- Keeps a switch case's cover shut unless the switch is OFF. It sits inside the cover; a finger that turns with the handle enters it.
- Datum: the handle shaft's axis, and the finger's mid-plane. The cover's inner face is 114 mm in front of the axis.
- Finger: a curved bar 6 mm thick and 8 mm wide, centred on a 91 mm radius. At OFF its tip stops 4 mm short of the line from the shaft square to the cover. Then it sweeps 75 degrees across that line.
- The cover is hinged 758 mm to one side of the shaft, and its free edge is 1,087 mm from the hinge. Someone may pull there with 100 N.
- An interlock slide moves under the finger, its face 11.3 mm below the mid-plane.
- The cover is 1.5 mm steel sheet. Indoors.
- 400 a year.

The pull at the cover's edge grows on its way to the catch: 100 x 1,087 / 758 = 143 N. That is little for steel, so the shape follows from the finger's path.

It is an angle of 3 mm DC01, laser-cut, folded once, welded to the cover and coated with it. The leg stands on the line square to the cover, where the finger crosses almost at right angles. At OFF the tip is 4 mm away, and the cover opens freely.

The window is 13 x 11 mm for a finger of 8 x 6 mm. That leaves 2.5 mm above and below, and 2 to 3 mm toward and away from the cover, because a long sheet-metal door never hangs exactly true. On the shaft's side of the window a 9 mm bar takes the pull: 143 x 11 / 4 on 40.5 mm³ is about 10 MPa.

The side next to the slide is only 4 mm wide, which keeps 1.8 mm between them. The other side is 8.5 mm. The foot is 28 mm long, for the weld.

CAD program (FreeCAD, mm):

```python
"""Catch."""

import math

import FreeCAD as App
import Part
from FreeCAD import Vector

DEPTH = 260
BRACKET_T = 3
AXIS_Y = 146
LEVER_T = 6
LATCH_R = 91

LENGTH = 28
TOP = DEPTH - AXIS_Y
BOTTOM = LATCH_R - 16
LO, HI = -9.5, 14

# Bent sheet, with an inside radius equal to its thickness
r_in = BRACKET_T
r_out = r_in + BRACKET_T
cx, cy = r_out, TOP - r_out
k = math.sqrt(0.5)

p1 = Vector(LENGTH, TOP, LO)
p2 = Vector(cx, TOP, LO)
p3 = Vector(0, cy, LO)
p4 = Vector(0, BOTTOM, LO)
p5 = Vector(BRACKET_T, BOTTOM, LO)
p6 = Vector(BRACKET_T, cy, LO)
p7 = Vector(cx, TOP - BRACKET_T, LO)
p8 = Vector(LENGTH, TOP - BRACKET_T, LO)

section = Part.Wire([
    Part.LineSegment(p1, p2).toShape(),
    Part.Arc(p2, Vector(cx - r_out * k, cy + r_out * k, LO), p3).toShape(),
    Part.LineSegment(p3, p4).toShape(),
    Part.LineSegment(p4, p5).toShape(),
    Part.LineSegment(p5, p6).toShape(),
    Part.Arc(p6, Vector(cx - r_in * k, cy + r_in * k, LO), p7).toShape(),
    Part.LineSegment(p7, p8).toShape(),
    Part.LineSegment(p8, p1).toShape(),
])
piece = Part.Face(section).extrude(Vector(0, 0, HI - LO))

# Window for the latch
window_h = LEVER_T + 5
window = Part.makeBox(10, 13, window_h, Vector(-5, LATCH_R - 0.5 - 13 / 2, -window_h / 2))

result = piece.cut(window)
Part.show(result)
```
